This is the rear corner upright of a narrow switchgear cabinet, one on each side, so 400 a year. The cabinet carries only its own sheets and a few fittings; allow 100 N on each post.

Heights are from the post's foot, which stands on a 30 mm wide steel sill. A 30 mm square rail meets its front face at 905 mm. A cross tie of the same section meets its inner face at 969 mm, and the frame ends at 984 mm. All of these are mild steel, and the frame must keep its shape when the wall is off.

The rear wall is a 1.5 mm sheet that lies against the post's rear face. It comes off for service and is held by M5 screws at 50, 350, 650 and 940 mm. Nobody can reach behind those screws.

The neighbours are 30 mm square sections of weldable steel, so the post is too: 30 × 30 × 2 mm tube in S235, sawn square to 984 mm. Flush faces make the joints easy to set up and weld. With 100 N to carry, 2 mm of wall is ample.

The removable wall decides the rest. Two millimetres of steel holds too little M5 thread for a screw that is undone at each service, and the tube is closed, so a loose nut cannot be held. I use blind rivet nuts. They need four 7 mm holes through the rear face only, at 50, 350, 650 and 940 mm. The other three faces stay whole.

The holes are drilled in a jig, so that they match the wall sheet on every frame. The frame is powder coated after welding.

The model, in FreeCAD:

```python
"""Rear post."""

import FreeCAD as App
import Part
from FreeCAD import Vector

RIVET_NUT = {4: 6, 5: 7, 6: 9}
DECK_Z = 140
CONSOLE_Z = 1180
SKIRT_H = 24
SIDE_Z = CONSOLE_Z - SKIRT_H - 1
FRAME_W, FRAME_H, FRAME_WALL, FRAME_R = 30, 30, 2, 3
FRAME_Z = SIDE_Z - 1 - FRAME_H / 2
WALL_SCREW_ZS = (220, 520, 820, 1110)

X = Vector(1, 0, 0)


def rounded_bar(w, h, r, length):
    """Rectangular bar along z from 0, with rounded long edges."""
    bar = Part.makeBox(w, h, length, Vector(-w / 2, -h / 2, 0))
    return bar.makeFillet(r, [e for e in bar.Edges if e.BoundBox.ZLength > length / 2])


def box_section(w, h, wall, r, length):
    """Rectangular tube along z from 0."""
    outside = rounded_bar(w, h, r, length)
    inside = rounded_bar(w - 2 * wall, h - 2 * wall, r - wall, length)
    return outside.cut(inside)


POST_Z, FRAME_TOP = DECK_Z + FRAME_H, FRAME_Z + FRAME_H / 2


def post(top, m, zs):
    """An upright with rivet nuts in its +x wall."""
    tube = box_section(FRAME_W, FRAME_H, FRAME_WALL, FRAME_R, top - POST_Z)
    holes = [Part.makeCylinder(RIVET_NUT[m] / 2, FRAME_W, Vector(0, 0, z - POST_Z), X) for z in zs]
    return tube.cut(holes)


result = post(FRAME_TOP, 5, WALL_SCREW_ZS)
Part.show(result)
```
